A toy robot's hip is a hollow shell that closes round a turning spindle below and the waist above. Wanted: its rear half, 200,000 a year. Datum: the turning axis, at the level of the bearing ring that the hip rests on; the seam plane passes through the axis.

- Spindle: journal 37.2 mm across; above it a flange 44.8 mm across, from 2.3 to 4.9 mm up, with a slot 1.7 mm wide at the rear from radius 19.9 mm outward. It turns the hip with 38 mN·m, and pulls it down with 2.5 N when the toy is lifted by its body.
- The hip turns in a round well of radius 26.9 mm, up to 18 mm high.
- Waist: 42.2 mm wide and 15.4 mm deep behind the seam, from 31.5 mm up. Its lugs fill the seam to 1.4 mm behind it, with holes at x = ±12, 26.3 mm up.
- Front half: pins 2.2 mm across reach 3 mm past the seam at x = ±18.5, 14 mm up. At the lugs' holes it takes 2.3 × 10 mm screws from behind.
- Visible, and dropped from 0.85 m.

Everything inside is trapped as the two halves close, so all features point out of the seam and one straight pull frees them. I mould the shell in ABS with 1.2 mm walls.

The floor is thickened to 2 mm and a shelf of 1.2 mm lies above. Between them the spindle's flange has about 0.28 mm of air each way at the seam; their draft of 0.6° narrows this to about 0.04 mm at the flange's rear edge. A key 1.4 mm thick enters the flange's slot at a radius of 20 mm; even alone it would carry only 38 / 20 = 1.9 N.

Two wells start 1.4 mm behind the seam, where the waist's lugs end. Each screw thus clamps front, waist and back together. The heads sit on 1.5 mm of plastic, deep in the wells. Two sockets, 2.36 mm wide at the mouth, take the pins and line up the seam.

Outside, a raised buckle and two side pads stand 0.8 to 0.9 mm proud. They stay within a radius of about 26.3 mm, clear of the well.

The model, in CadQuery:

```python
"""Hip back. From the datum, Y points up and Z backward, out of the seam."""

import math
import cadquery as cq

S = "smooth"  # marks a point that a curve runs through; all other points are corners
WALL = 1.2  # shells
GAP = 0.15  # between neighbouring mouldings
DRAFT = 1  # degrees
RIB_DRAFT = 0.6
SKIN_DRAFT = 3  # of curved skins at the seam
UNDER = -1  # a half shell's skin starts this far behind its seam
SHELL_PLAY = 0.3
HIP_Z = 68.5
WAIST_Z = 112
CLEAR_D = 2.5
WELL_D = 4.9
WELL_WALL = 1
SEAT_T = 1.5  # under a screw's head
PIN_D = 2.2
PIN_BOSS_D = 4.4
LUG_T = 1.4
WAIST_FULL = 2.5
HIP = [(-2, 24.6, 24.2), (8, 25.2, 24.1), (17, 25, 23.4), (25, 23.7, 22.2), (31, 22.8, 20.9), (36, 21.9, 19.4), (43, 20.2, 17)]
HIP_FULL = 2.2
HIP_EDGE = [(0, 41.5, S), (8.4, 40.7, S), (13.6, 38, S), (16.1, 34), (29, 34), (29, 0), (0, 0)]
BUCKLE, BUCKLE_RISE = [(0, 46), (16.3, 46), (16.5, 28, S), (16.3, 14, S), (15, -4), (0, -4)], 0.9
BUCKLE_BROW = [[(0, 35.6), (6, 35.1), (12, 33.4), (17.5, 29.4)], [(0, 41.5), (6, 41.1), (12, 39.2), (17.5, 33.8)]]  # the bevel along its top: from, to
HIP_PAD, HIP_PAD_RISE = [(30, 24.5), (23.4, 22, S), (19.6, 17.5, S), (17.6, 9, S), (16.6, -4), (30, -4)], 0.8
HIP_SCREW, HIP_PIN, HIP_FLOOR_T, HIP_KEY = (12, 26.3), (18.5, 14), 2, (1.4, 20)  # key: width, radius
JOURNAL_R = 18.6
SPINDLE_H = 2.6


def both(half):
    """An outline and its mirror image about X = 0."""
    return [*half, *[(-p[0], *p[1:]) for p in half[::-1] if p[0]]]


def flipped(outline):
    return [(-p[0], *p[1:]) for p in outline]


def rect(x0, x1, y0, y1):
    return [(x0, y0), (x1, y0), (x1, y1), (x0, y1)]


def lean(height, angle=DRAFT):
    return height * math.tan(math.radians(angle))


def shifted(outline, inset=0, z=0):
    """The points of an outline moved inward, at height z."""
    spots = [cq.Vector(p[0], p[1], z) for p in outline]
    steps = [b - a for a, b in zip(spots, spots[1:] + spots[:1])]
    hand = math.copysign(1, sum(a.x * b.y - a.y * b.x for a, b in zip(spots, spots[1:] + spots[:1])))
    normals = [cq.Vector(0, 0, hand).cross(step).normalized() for step in steps]
    return [spot + (m + n) * (inset / (1 + m.dot(n))) for spot, m, n in zip(spots, normals[-1:] + normals, normals)]


def sides(spots, like):
    """The edges through spots, with the corners and the spacing of the outline like."""
    count = len(like)
    corners = [k for k, p in enumerate(like) if S not in p]
    edges = []
    for a, b in zip(corners, [*corners[1:], corners[0] + count]):
        run, steps = [spots[k % count] for k in range(a, b + 1)], [0.0]
        for k in range(a, b):
            steps.append(steps[-1] + math.dist(like[k % count][:2], like[(k + 1) % count][:2]))
        edges.append(cq.Edge.makeLine(*run) if len(run) == 2 else cq.Edge.makeSpline(run, parameters=steps))
    return edges


def loop(spots, like):
    """A closed wire through spots, with the corners and the spacing of the outline like."""
    return cq.Wire.assembleEdges(sides(spots, like))


def prism(outline, z0, z1, inset=0, draft=DRAFT):
    """An outline drawn from z0 to z1; it narrows toward z1."""
    ends = [(inset, z0), (inset + lean(abs(z1 - z0), draft), z1)]
    return cq.Solid.makeLoft([loop(shifted(outline, i, z), outline) for i, z in ends], True)


def post(at, d, z0, z1, draft=RIB_DRAFT):
    """A round post or hole, d across at its tip z1 and wider at its root z0."""
    high, root, way = abs(z1 - z0), cq.Vector(*at, z0), cq.Vector(0, 0, z1 - z0)
    if draft:
        return cq.Solid.makeCone(d / 2 + lean(high, draft), d / 2, high, root, way)
    return cq.Solid.makeCylinder(d / 2, high, root, way)


def quadrant(width, depth, full, count):
    """Evenly spaced (share of the width, z) on a quarter superellipse that leans in at the seam."""
    high = depth - UNDER
    fine = [(math.cos(t) ** (2 / full), math.sin(t) ** (2 / full)) for t in (k * math.pi / 800 for k in range(400))] + [(0, 1)]
    fine = [(s * (1 - lean(high, SKIN_DRAFT) * h / width), UNDER + high * h) for s, h in fine]
    run = [0]
    for (s, z), (t, w) in zip(fine, fine[1:]):
        run.append(run[-1] + math.hypot((t - s) * width, w - z))
    spots = []
    for k in range(count):
        i = max(j for j, length in enumerate(run) if length <= run[-1] * k / count)
        f = (run[-1] * k / count - run[i]) / (run[i + 1] - run[i])
        spots.append(tuple(a + (b - a) * f for a, b in zip(fine[i], fine[i + 1])))
    return spots + fine[-1:]


def limb(rows, full, inset=0, ruled=False):
    """Half a limb through arches. A row is (y, half width, depth)."""
    arches = []
    for y, half, depth in rows:
        width = half - inset
        side = quadrant(width, depth - inset, full, 6)
        spots = [cq.Vector(s * width, y, z) for s, z in side + [(-s, z) for s, z in side[-2::-1]]]
        step = (spots[1] - spots[0]).Length
        ways = [cq.Vector(-lean(1, SKIN_DRAFT), 0, way) * step for way in (1, -1)]
        arch = cq.Edge.makeSpline(spots, tangents=ways, parameters=list(range(13)), scale=False)
        arches.append(cq.Wire.assembleEdges([arch, cq.Edge.makeLine(spots[-1], spots[0])]))
    return cq.Solid.makeLoft(arches, ruled)


def height(skin, x, y):
    """The top of a skin over a point, or 0 beside it."""
    inside = cq.Edge.makeLine(cq.Vector(x, y, -5), cq.Vector(x, y, 60)).intersect(skin)
    return max([0, *[spot.Z for spot in inside.Vertices()]])


def bevelled(skin, outline, rise, bevel):
    """A column on an outline whose side crosses the skin as a bevel: it bounds a raised panel."""
    counts = [math.ceil(edge.Length() / 4) for edge in sides(shifted(outline), outline)]

    def spots(inset):
        edges = sides(shifted(outline, inset), outline)
        return [(*edge.positionAt(k / count).toTuple()[:2], *[S][:k > 0]) for edge, count in zip(edges, counts) for k in range(count)]

    fine = spots(0)
    foot = [cq.Vector(p[0], p[1], height(skin, p[0], p[1])) for p in fine]
    brow = [cq.Vector(p[0], p[1], height(skin, p[0], p[1]) + rise) for p in spots(bevel)]
    outer, inner = [a + (a - b) * 0.6 for a, b in zip(foot, brow)], [b + (b - a) * 0.6 for a, b in zip(foot, brow)]
    first = [cq.Vector(p[0], p[1], -25) for p in spots(-0.6 * bevel - 0.8)]
    last = [cq.Vector(p[0], p[1], 70) for p in spots(1.6 * bevel + 0.8)]
    return cq.Solid.makeLoft([loop(ring, fine) for ring in (first, outer, inner, last)], True)


def over(*halves):
    """All that lies over the band between two arches, each given from its middle outward."""
    arches = []
    for half in halves:
        spots = [cq.Vector(*p) for p in flipped(half[:0:-1]) + half]
        arches.append(cq.Edge.makeSpline(spots, parameters=list(range(len(spots)))))
    return cq.Solid.extrudeLinear(cq.Face.makeRuledSurface(*arches), cq.Vector(0, 0, 10))


def pair(*spots):
    return [(side * x, y) for x, y in spots for side in (1, -1)]


def hole(at, d, z0, z1):
    """A cored hole, d across at its mouth z0."""
    return post(at, d - 2 * lean(abs(z1 - z0), RIB_DRAFT), z0, z1)


def blade(x0, x1, y0, y1, z0, root=26):
    """A rib that has these sizes at its free edge z0."""
    return prism(rect(x0, x1, y0, y1), z0, root, draft=-RIB_DRAFT)


def fitted(outline, z0, z1, inset=0):
    """An outline drawn from z0 to z1 with the least draft."""
    return prism(outline, z0, z1, inset, RIB_DRAFT)


def hip_skin(inset=0):
    return limb(HIP, HIP_FULL, inset)


def between(a, b, share):
    return [tuple(u + (v - u) * share for u, v in zip(p, q)) for p, q in zip(a, b)]


skin = hip_skin()
inner_skin = hip_skin(WALL)
mid_skin = hip_skin(WALL / 2)  # ribs and bosses end inside the wall


def panel(outline, rise, bevel):
    """A raised panel on the skin."""
    return hip_skin(-rise).intersect(bevelled(skin, outline, rise, bevel))


def buckle_brow():
    """What the bevel takes off the top of the buckle."""
    low, high = ([(x, y, height(skin, x, y) + rise) for x, y in row] for row, rise in zip(BUCKLE_BROW, (BUCKLE_RISE, 0.2)))
    return over(between(low, high, -0.4), between(low, high, 1.15))


def bore_top(at, d=PIN_D):
    r = d / 2 + 0.1
    return min(height(inner_skin, at[0] + x, at[1] + y) for x, y in ((r, 0), (0, r), (-r, 0), (0, -r))) - 0.2


SPINDLE_Y = HIP_FLOOR_T + 0.28  # the underside of its flange, in the hip
shelf = SPINDLE_Y + SPINDLE_H + 0.28

hip = (
    cq.Workplane(obj=skin)
    .union(panel(both(BUCKLE), BUCKLE_RISE, 0.9).cut(buckle_brow()))
    .union(panel(HIP_PAD, HIP_PAD_RISE, 0.5))
    .union(panel(flipped(HIP_PAD), HIP_PAD_RISE, 0.5))
    .intersect(fitted(both(HIP_EDGE), -2, 28, -0.02))
    .cut(inner_skin.intersect(fitted(both(HIP_EDGE), -2, 28, WALL - 0.02)))
)
for y0, y1 in ((WALL - 0.3, HIP_FLOOR_T), (shelf, shelf + WALL)):  # hold the spindle's flange
    hip = hip.union(blade(-30, 30, y0, y1, -0.5).intersect(mid_skin))
key = blade(-HIP_KEY[0] / 2, HIP_KEY[0] / 2, WALL, shelf + 0.5, HIP_KEY[1])
hip = hip.union(key.intersect(hip_skin(WALL / 2 + 0.1)))  # keys it

# All behind the seam goes, then the room for the waist and the journal
waist_way = limb([(y, 21.1, 15.4) for y in (-12.4, 3)], WAIST_FULL, -GAP, ruled=True)
hip = (
    hip.cut(cq.Workplane("XY").box(200, 200, 50, centered=(True, True, False)).translate((0, 0, -50)))
    .cut(waist_way.translate(cq.Vector(0, WAIST_Z - HIP_Z, 0)))
    .cut(cq.Solid.makeCylinder(JOURNAL_R + SHELL_PLAY / 2, 12, cq.Vector(0, -3, 0), cq.Vector(0, 1, 0)))
)

# Wells that the screws' heads sit in
for at in pair(HIP_SCREW):
    hip = (
        hip.union(post(at, WELL_D + 2 * WELL_WALL, 26, LUG_T).intersect(mid_skin))
        .cut(post(at, WELL_D, 26, LUG_T + SEAT_T))
        .cut(post(at, CLEAR_D, LUG_T - 1, LUG_T + 2 * SEAT_T, 0))
    )

# Pin sockets
for at in pair(HIP_PIN):
    hip = (
        hip.union(post(at, PIN_BOSS_D, 26, 0).intersect(mid_skin))
        .cut(hole(at, PIN_D + 0.16, -0.1, bore_top(at)))
    )

result = hip
```
